Connect a servo motor to the first gears of a robot reducer. Zero is the end face of the motor's shaft; positive runs into the reducer.

The motor's shaft is 32 mm, with a 10 mm key and an M12 centre thread that starts 9.5 mm deep. Three 85 tooth gears, module 1.5, 20°, lie from +29 to +45, their axes 78.75 mm out. Beyond +51 there is only a 40 mm hole on the axis. The frame's oil seal, for a 48 mm track, touches somewhere between −2 and −40; the motor's side must stay dry.

The part has no bearings but the motor's, which may be 0.1 mm off. It goes in with the motor, unseen, through the seal and between the gears. Torque is 37 Nm, 90 at starts, at 2,565 rpm. 3,000 a year.

Centres of 78.75 mm at module 1.5 make 105 teeth in all, so the pinion has 20. Over the teeth it is 33 mm, which slips through the 48 mm seal. The teeth are 24 mm wide for gears of 16, with a 3 mm lead to find the gaps, and thinned by 0.1 mm for the motor's offset.

The shaft is turned from bar in 16MnCr5, hobbed and carburised, because teeth and seal track both need a hard skin. The motor bore is ground first, and teeth and track are ground from it.

A 13 mm hole runs through the pinion for an M12 bolt, which draws the motor's shaft onto the socket floor; a seal under its head keeps oil out. The 25 mm neck around that hole sees 32 MPa at 90 Nm.

The track has 30° cones for the lip. At the socket's floor a 40 mm recess gives the keyway's slotting tool room for its chips, and the corners are rounded for the quench.

The part in CadQuery (millimetres):

```python
"""Input shaft. The end face of the motor's shaft, zero in the brief, lies at z = -78 here; +z runs into the reducer."""

import math
import cadquery as cq

MODULE = 1.5
PINION_TEETH = 20
PRESSURE_ANGLE = 20
BACKLASH = 0.1  # off the teeth of each gear, so that the motor may hold the pinion 0.1 off the axis
LEAD = 1  # lead-in chamfer
SEAL_LEAD = 30  # degrees of the cones that a seal's lip goes over, DIN 3760
EDGE = 0.5  # broken edge
GEAR_LOW = -49
PINION_END = -126
PINION_W, PINION_LEAD, PINION_NECK_D, PINION_NECK_L = 24, 3, 25, 21
PINION_TOP = GEAR_LOW - 2 + PINION_W
SHANK_D, SHANK_END_D = 48, 44  # h8 track for the seal in the robot's frame, with the cones of DIN 3760
SHANK_CONE = (SHANK_D - SHANK_END_D) / 2 / math.tan(math.radians(SEAL_LEAD))
MOTOR_SHAFT_D, MOTOR_SHAFT_L, KEY_W, KEY_TO = 32, 42, 10, 19.3  # H6 bore, keyway to DIN 6885
CHIP_ROOM_D, CHIP_ROOM_W, SOCKET_R = 40, 6, 0.5  # the socket's corners are round, for the quench
DRAW_HOLE_D = 13


def polar(r, angle):
    return r * math.cos(math.radians(angle)), r * math.sin(math.radians(angle))


def tooth_half_angle(r, teeth, pressure_angle, thinned):
    """Half the angle that an involute tooth fills at radius r, in degrees."""
    pitch_r, alpha = MODULE * teeth / 2, math.radians(pressure_angle)
    beta = math.acos(min(pitch_r * math.cos(alpha) / r, 1))
    return math.degrees((math.pi * MODULE / 2 - thinned) / (2 * pitch_r) + math.tan(alpha) - alpha - math.tan(beta) + beta)


def toothed(plane, teeth, pressure_angle, thinned):
    """Outline of a spur gear, with a tooth on +x."""
    tip, root = MODULE * (teeth + 2) / 2, MODULE * (teeth - 2.5) / 2
    foot = max(root, MODULE * teeth / 2 * math.cos(math.radians(pressure_angle)))
    middle = (2 * foot + tip) / 3
    at_foot, at_middle, at_tip = [tooth_half_angle(r, teeth, pressure_angle, thinned) for r in (foot, middle, tip)]
    outline = plane.moveTo(*polar(foot, -at_foot))
    for k in range(teeth):
        a, b = 360 * k / teeth, 360 * (k + 1) / teeth
        outline = (
            outline
            .threePointArc(polar(middle, a - at_middle), polar(tip, a - at_tip))
            .threePointArc(polar(tip, a), polar(tip, a + at_tip))
            .threePointArc(polar(middle, a + at_middle), polar(foot, a + at_foot))
            .threePointArc(polar(root, (a + b) / 2), polar(foot, b - at_foot))
        )
    return outline.close()


def make_input_shaft():
    # The pinion. It has no bearings of its own: it is keyed and bolted to the shaft of the robot's motor, and goes in with that.
    tip_r, teeth_low = MODULE * (PINION_TEETH + 2) / 2, PINION_TOP - PINION_W
    shank_top, bore_top = teeth_low - PINION_NECK_L, PINION_END + MOTOR_SHAFT_L
    chip_room_top = bore_top + CHIP_ROOM_W
    hole_r, neck_r, bore_r, chip_room_r = DRAW_HOLE_D / 2, PINION_NECK_D / 2, MOTOR_SHAFT_D / 2, CHIP_ROOM_D / 2

    blank = (
        cq.Workplane("XZ")
        .polyline([
            (hole_r, teeth_low), (tip_r, teeth_low), (tip_r, PINION_TOP - PINION_LEAD),
            (tip_r - PINION_LEAD, PINION_TOP), (hole_r, PINION_TOP),
        ])
        .close()
        .revolve(360, (0, 0, 0), (0, 1, 0))
    )
    teeth = toothed(
        cq.Workplane("XY", origin=(0, 0, teeth_low)), PINION_TEETH, PRESSURE_ANGLE, BACKLASH
    ).extrude(PINION_W)

    shank = (
        cq.Workplane("XZ")
        .moveTo(hole_r, teeth_low)
        .lineTo(neck_r, teeth_low)
        .lineTo(neck_r, shank_top + LEAD)
        .tangentArcPoint((neck_r + LEAD, shank_top), relative=False)
        .lineTo(SHANK_END_D / 2, shank_top)
        .lineTo(SHANK_D / 2, shank_top - SHANK_CONE)
        .lineTo(SHANK_D / 2, PINION_END + SHANK_CONE)
        .lineTo(SHANK_END_D / 2, PINION_END)
        .lineTo(bore_r + LEAD, PINION_END)
        .lineTo(bore_r, PINION_END + LEAD)
        .lineTo(bore_r, bore_top)
        .lineTo(chip_room_r - SOCKET_R, bore_top)
        .tangentArcPoint((chip_room_r, bore_top + SOCKET_R), relative=False)
        .lineTo(chip_room_r, chip_room_top - SOCKET_R)
        .tangentArcPoint((chip_room_r - SOCKET_R, chip_room_top), relative=False)
        .lineTo(hole_r, chip_room_top)
        .close()
        .revolve(360, (0, 0, 0), (0, 1, 0))
    )

    keyway = (
        cq.Workplane("XY", origin=(0, 0, PINION_END))
        .box(KEY_TO, KEY_W, MOTOR_SHAFT_L + SOCKET_R, centered=(False, True, False))
        .edges("|Z")
        .fillet(SOCKET_R)
    )

    return (
        blank.intersect(teeth)
        .union(shank)
        .edges("%CIRCLE")
        .filter(lambda e: abs(e.radius() - neck_r) < 0.01 and abs(e.Center().z - teeth_low) < 0.01)
        .fillet(EDGE)
        .cut(keyway)
    )


result = make_input_shaft()
```
